At the rear end of a robot joint's hollow motor shaft, one small part must carry a magnetic code ring and steady a tube that runs through the shaft.

Take z = 0 at the shaft's shoulder, pointing rearward.

- Shaft seat: 26.05 mm, h6, 2.9 mm long. There is no room for screws or a key.
- Tube bearing: 20 x 27 x 4, starting at z = 3.2. The part holds its outer ring.
- Code ring: 35 mm outside, 21 mm inside, 1.5 mm thick, back face at z = 7.5, glued and concentric. A reading chip hangs at z = 9.4.
- Brake: its rear face is at z = 3.8, with an opening 41 mm across. Its coil's stray field must not disturb the code ring.
- Speed: up to about 3,000 rpm.
- Quantity: 1,800 a year.

The stray field decides the material: a steel part can shield the code ring, an aluminium one cannot. Free-cutting steel turns quickly from tube, and blackening protects it.

With no room for screws, the hub is pressed on. Its bore is 26.00 mm H7 on the 26.05 mm seat, up to 0.05 mm tight, with 3 mm of wall around it. The same turned part has the bearing's seat, 26.99 mm across, so tube and shaft share one axis.

The front body is 32 mm across and passes into the brake's 41 mm opening with 4.5 mm all round. Behind the brake it widens to a 37 mm flange. That flange puts 2 mm of steel between the brake and the code ring.

A rim 1 mm high, 35.06 mm inside, centres the ring and leaves 0.03 mm for glue. The rim ends at z = 8.5, below the ring's face and 0.9 mm clear of the chip.

CAD program (build123d, mm):

```python
"""Large encoder hub. z points rearward, but counts from the joint's output face: the shaft's shoulder, the brief's z = 0, is at z = 99.2 here."""

from types import SimpleNamespace
from build123d import *

HEAD = {2: 3.8, 3: 5.5, 4: 7, 5: 8.5, 6: 10}
LARGE = SimpleNamespace(
    name="Large",
    r=60, mouth=16, branch_r=58.5, branch_z=80, branch_face=71, blend=(5.4, 10, 23), seam=33.5, seam_slope=0.44,
    ring=6, shoulder=54.5, light_out=(55.5, 61), light_in=(46.5, 64), crown=66.5, cap_slope=0.16,
    wall=4, link_wall=4.6, flange=8, pilot_r=30, bolt_r=40, coupling_screw=(5, 16), link_screw=(6, 20), dowel=(4, 16),
    socket_r=46, neck_r=54.5, spline_z=15, radial_screw=(5, 10), output_screw=(4, 20), output_screws=16, housing_screw=(4, 25), module_screw=(3, 30),
    gear_r=55, gear_bolt_r=51, spline_r=42.5, spline_bolt_r=38.5, spline=9, pitch_r=31.3, race=(34, 44), race_width=21, hat=3, hat_r=40,
    ledge=7, ledge_hole=4.9, module_pin=(6, 4), post_flats=6, spline_screw=(3, 10), notch_x=32,
    stator_r=42.5, air_gap_r=31.5, stator=30, end_turns=4, coils=18,
    shell_r=46, rear_wall=5, shaft_r=15, bearing_r=21, seal_r=20, brake_r=36, brake_bolt_r=32.5,
    end_r=13, tube_r=10.5, tube_end_r=9.5, tube_bearing_r=13.5, cable_r=7, lead=3, trunk=2.8,
)
SMALL = SimpleNamespace(
    name="Small",
    r=50, mouth=13, branch_r=48, branch_z=64, branch_face=63, blend=(3, 10, 16), seam=29, seam_slope=0.5,
    ring=4.5, shoulder=52, light_out=(40, 62.5), light_in=(32, 63.5), crown=64.5, cap_slope=0.11,
    wall=3.5, link_wall=4, flange=7, pilot_r=21, bolt_r=29, coupling_screw=(4, 12), link_screw=(4, 20), dowel=(3, 12),
    socket_r=36, neck_r=45, spline_z=11.5, radial_screw=(4, 10), output_screw=(3, 16), output_screws=8, housing_screw=(3, 25), module_screw=(3, 25),
    gear_r=40, gear_bolt_r=37, spline_r=30, spline_bolt_r=27, spline=6.5, pitch_r=21.9, race=(24, 31.5), race_width=16.5, hat=2.5, hat_r=29,
    ledge=6, ledge_hole=4, module_pin=(5, 3), post_flats=5.5, spline_screw=(2, 8), notch_x=26,
    stator_r=30, air_gap_r=19.5, stator=26, end_turns=4, coils=12,
    shell_r=33.5, rear_wall=6, shaft_r=12.5, bearing_r=18.5, seal_r=17.5, brake_r=29, brake_bolt_r=24.5,
    end_r=11, tube_r=9, tube_end_r=8.3, tube_bearing_r=11.5, cable_r=6, lead=1.8, trunk=2.2,
)
SLIDE_RING = 1
GLUE = 0.03
JOURNAL = 0.005
SOCKET_WALL = 2
PLATE = 3
SHELL_FLANGE = 4
BEARING = 7
SEAL = 4
SPRING = 1.2
BRAKE = 14
FLAT_PLAY = 0.07  # on each flat of a rotor shaft, in the wave generator and in the brake disc
CAM_RECESS = 1.2
CAM_GROOVE = (0.4, 0.7)
POST = 55
SPACER = 6
BOARD = 1.6
FLAT = 0.7
FLANGE_HUB = 7
TUBE_BEARING = 4
CODE_RING = (10.5, 17.5, 1.5)
CHIP = 0.9
READ_GAP = 0.4
BOARD_SHIM, RING_SHIM, RING_HUB = 0.5, 1, (4, 0.6)  # the shims that set the two reading gaps, at mid range; height and floor of the output ring's hub
RIB_DEPTH = 4.4
RIB_PLAY = 0.4
PLUG_Z = 2.5
NOTCH_SOCKETS = (16.5, 1, -11.7, -20.7)  # y of those along the notch: motor, onward power, onward bus, brake
SENSOR_NOTCH = (12, 9)
DOWEL_ANGLE = 15
for J in (LARGE, SMALL):  # the stack, from the output to the cap
    J.bore_r = J.r - J.wall
    J.band_top = J.mouth - SLIDE_RING
    J.radial_z, J.radial_seat = J.ring + HEAD[J.radial_screw[0]] / 2 + 0.1, J.socket_r + SOCKET_WALL
    J.radial_angles = [DOWEL_ANGLE + n * 360 / J.output_screws for n in range(J.output_screws) if n % 4]
    J.output_angles = [DOWEL_ANGLE + (n + 0.5) * 360 / J.output_screws for n in range(J.output_screws)]
    J.race_z = J.spline_z + J.spline
    J.hat_z = J.race_z + 1 + J.race_width
    J.plate_z, J.hat_pilot_r = J.hat_z + J.hat, J.race[1] + 2.5
    J.shell_z = J.plate_z + PLATE
    J.ledge_z = J.shell_z + SHELL_FLANGE
    J.ledge_top = J.ledge_z + J.ledge
    J.stator_z = J.shell_z + 1
    J.core = (J.stator_z + J.end_turns, J.stator_z + J.stator - J.end_turns)
    J.rear_z = J.stator_z + J.stator + 1
    J.brake_z = J.rear_z + J.rear_wall
    J.brake_top = J.brake_z + BRAKE
    J.hub_r, J.hub_top = J.bearing_r + 2.5, J.rear_z + BEARING + SPRING + 1.5
    J.seal_z = J.shell_z - BEARING - 3 - SEAL
    J.shaft_bore_r, J.cam_seat_r, J.magnet_seat_r = J.tube_r + 1, J.shaft_r - 1, J.shaft_r + 1.5
    J.flat_r, J.flat_z = J.shaft_r - 0.5 - FLAT - FLAT_PLAY, J.hub_top + 0.5
    J.nose_z, J.inner_seal_r = J.spline_z - SEAL + 0.6, J.end_r + 4
    J.encoder_board_z = J.brake_top + BOARD_SHIM + SPACER
    J.motor_ring_z, J.output_ring_z = J.encoder_board_z - CHIP - READ_GAP - CODE_RING[2], J.encoder_board_z + BOARD + CHIP + READ_GAP
    J.tube_bearing_z = J.motor_ring_z - 0.3 - TUBE_BEARING
    J.encoder_hub_z, J.encoder_top = J.tube_bearing_z - 3.2, J.output_ring_z + RING_HUB[0]
    J.drive_board_z = J.ledge_top + POST
    J.light_board_z = J.drive_board_z + BOARD + SPACER
    J.tower_z = J.light_board_z + BOARD
    J.board_r = J.bore_r - 3
    J.link_flange, J.head_seat_r = J.flange + 2, J.bolt_r + HEAD[J.link_screw[0]] / 2 + 1
    J.cam_z, J.cam_top, J.cam_flat_r = J.spline_z + 0.7, J.race_z - 0.5, J.end_r + 0.25 - FLAT_PLAY
    J.cam_hub_z, J.cam_groove_r = J.cam_z + CAM_RECESS, J.cam_seat_r - CAM_GROOVE[0]
    J.step_r = J.stator_r - 1.5
    J.tube_seat_r, J.tube_z, J.tube_top = J.tube_r - 0.5, J.ring - FLANGE_HUB + 2, J.encoder_top - RING_HUB[1] - RING_SHIM
    J.rib_r = J.bore_r - RIB_PLAY - RIB_DEPTH
    J.sensor_r, J.sensor_notch_r = J.brake_bolt_r + 2, J.board_r - SENSOR_NOTCH[1]
    J.lamp_bore_r = J.gear_bolt_r - 6
    J.riser_r, J.plug_z = J.shell_r + 4 + J.lead * 5 / 3, J.drive_board_z + BOARD + PLUG_Z
    J.motor_socket, J.branch_power, J.branch_bus, J.brake_socket = [(J.notch_x - 1, y) for y in NOTCH_SOCKETS]


def chamfered(corners):
    """A half section (r, z) in which each corner with a third number is broken by that much."""
    points = []
    for before, corner, after in zip(corners[-1:] + corners, corners, corners[1:] + corners[:1]):
        here = Vector(*corner[:2])
        if len(corner) == 2:
            points.append(corner)
        else:
            ends = [here + (Vector(*other[:2]) - here).normalized() * corner[2] for other in (before, after)]
            points += [(round(p.X, 3), round(p.Y, 3)) for p in ends]
    return points


def half_section(corners):
    with BuildSketch(Plane.XZ, mode=Mode.PRIVATE) as sketch:
        with BuildLine():
            Polyline(*dict.fromkeys(chamfered(corners)), close=True)
        make_face()
    return sketch.sketch


def encoder_hub_section(J):
    """Pressed on the rotor shaft's end, it holds the output tube's bearing, centres the motor's code ring and shields that from the brake's field."""
    seat_r, body_r, pilot_r, floor = J.tube_bearing_r - JOURNAL, J.tube_bearing_r + 2.5, CODE_RING[1] + GLUE, J.motor_ring_z
    return [(J.end_r, J.encoder_hub_z, 0.3), (body_r, J.encoder_hub_z, 0.3), (body_r, floor - 2), (CODE_RING[1] + 1, floor - 2, 0.3), (CODE_RING[1] + 1, floor + 1, 0.3), (pilot_r, floor + 1, 0.3),
            (pilot_r, floor), (seat_r, floor, 0.3), (seat_r, J.tube_bearing_z), (J.end_r, J.tube_bearing_z)]


J = LARGE

with BuildPart() as part:
    revolve(half_section(encoder_hub_section(J)), Axis.Z)

result = part.part
```
